We need a cover for the back of a hip drive on a humanoid robot. It hides the drive, its plugs and its cables, and lets warm air out.

Datum: the drive's axis, and the rear face of the steel bracket that holds it (y = 0, rearward positive). Outboard is +v.

- The drive is 90 mm across and ends at y = 46. Two M3 threads begin 2.4 mm below that end, at x = ±42.25, v = 0.
- Plugs and cables stand up to 10.7 mm off its back.
- The bracket's outline is a 48 mm radius round the axis. Below v = 0 its flanks run straight from x = ±48 to corners at x = ±43, v = −46, rounded to 9 mm. The cover should follow it.
- The bracket's floor, 60 mm wide, runs back to y = 15 between v = −55 and −46.
- Cables enter through the bracket at x = ±35, v = −38.
- Stay within y = 65.

It takes knocks by hand only. Indoors, painted; 300 a year.

This is a deep cup that must clear the plugs and come off along the drive's axis. I mould it in PC-ABS, which is tough and takes paint, and let the tool open along that same axis.

- The outline follows the bracket and shrinks by 0.012 mm per mm toward the back, for draft.
- The walls are 2 mm. The back's outer face is at y = 59, which leaves 11 mm behind the drive for the plugs.
- The rim stands 0.8 mm off the bracket, so what is left of a gate on the rim doesn't hold the cover away.
- Two bosses reach in to the drive's threads. Their screw wells are open from behind, so both screws are driven from outside.
- A notch in the rim clears the bracket's floor.
- Five slots, 3 by 18 mm, let air out through the back. They lie along the pull, so the tool needs no slides.

The model, in CadQuery:

```python
"""Hip roll cover.

Drawn in the frame of the bracket, which the code calls the yoke: the drive's axis is at x = 0, z = 55,
and the bracket's rear face at y = 50. So the brief's v is z - 55, and its y is 50 less than here.
"""

import math
import cadquery as cq

CLEAR = {2: 2.4, 2.5: 2.9, 3: 3.4, 4: 4.5, 5: 5.5, 6: 6.6, 8: 9.0}  # ISO 273 medium
HEAD = {2: 3.8, 2.5: 4.5, 3: 5.5, 4: 7.0, 5: 8.5, 6: 10.0, 8: 13.0}  # ISO 4762

# The large joint module
CASE_D = 90
PLATE = 7  # thickness of the frame that it is bolted to
MOUNT_M = 4
REAR_CIRCLE = 84.5
REAR_M = 3
GEAR_END = 29
BACK = 25  # counted from the reducer's datum
RING_R = CASE_D / 2 + MOUNT_M - 1

JOINT_GAP = 1  # between a frame or a module's nose and the link that turns on it
HIP_PITCH_Y = 38
SEAM = 0.3
BOSS_D = 9.5
BOSS_FLOOR = 2.5
DRAFT = 0.012
GATE_RELIEF = 14, 0.5  # room for what is left of a gate: length, depth
PITCH_FACE = 55
ROLL_FACE = 42
YOKE_T = 9
YOKE_CABLE = (35, 17)


def polar(r, angle, u=0.0, v=0.0):
    return u + r * math.cos(math.radians(angle)), v + r * math.sin(math.radians(angle))


def lobes(y, *circles):
    """A wire at y, drawn tight round circles (x, z, radius), anticlockwise."""
    spans = []
    for (u0, v0, r0), (u1, v1, r1) in zip(circles, circles[1:] + circles[:1]):
        out = math.degrees(math.atan2(v1 - v0, u1 - u0) - math.acos((r0 - r1) / math.hypot(u1 - u0, v1 - v0)))
        spans.append((polar(r0, out, u0, v0), polar(r1, out, u1, v1)))
    wire = cq.Workplane("XZ", origin=(0, y, 0)).moveTo(*spans[0][0])
    for (_, b), (c, _) in zip(spans, spans[1:] + spans[:1]):
        wire = wire.lineTo(*b).tangentArcPoint(c, relative=False)
    return wire.close().val()


def yoke_web(y, grow=0.0):
    x, z = YOKE_CABLE
    return lobes(y, (0, PITCH_FACE, RING_R + grow), (-x, z, 7 + grow), (-24, 9, 4 + grow), (24, 9, 4 + grow), (x, z, 7 + grow))


module_back = ROLL_FACE + GEAR_END + BACK
front = ROLL_FACE + PLATE + JOINT_GAP + SEAM + GATE_RELIEF[1]  # the rim stands off the yoke for what is left of its gate
back = module_back + 13
ROLL_COVER_BOLTS = [(REAR_CIRCLE / 2, PITCH_FACE), (-REAR_CIRCLE / 2, PITCH_FACE)]


def posts(y, d, length=90):
    """Drafted posts on the bolts' axes, which stand at y and widen towards the back."""
    return cq.Workplane("XZ").newObject([
        cq.Solid.makeCone(d / 2, d / 2 + DRAFT * length, length, cq.Vector(x, y, z), cq.Vector(0, 1, 0))
        for x, z in ROLL_COVER_BOLTS
    ])


def roll_cover_form(wall):
    wires = [yoke_web(y, -wall - DRAFT * (y - front)) for y in (front, back - wall)]
    return cq.Workplane(obj=cq.Solid.makeLoft(wires, True))


def roll_cover_room():
    notch = (
        cq.Workplane("YZ")
        .polyline([(0, -5), (HIP_PITCH_Y + 28, -5), (HIP_PITCH_Y + 28, YOKE_T + SEAM), (0, YOKE_T + 3)])
        .close()
        .extrude(45, both=True)
    )
    return roll_cover_form(2).cut(posts(module_back, BOSS_D)).union(notch)


cover = roll_cover_form(0).faces(">Y").edges().fillet(2.5)
cover = cover.cut(roll_cover_room())

# screw wells in the bosses
screw_holes = (
    cq.Workplane("XZ", origin=(0, module_back, 0))
    .pushPoints(ROLL_COVER_BOLTS)
    .circle(CLEAR[REAR_M] / 2)
    .extrude(-90)
)
cover = cover.cut(screw_holes).cut(posts(module_back + BOSS_FLOOR, HEAD[REAR_M] + 0.7))

# vents
vents = (
    cq.Workplane("XZ", origin=(0, back, PITCH_FACE + 27))
    .rarray(8, 1, 5, 1)
    .rect(3, 18)
    .extrude(2)
    .edges("|Y")
    .fillet(1.4)
)
result = cover.cut(vents)
```
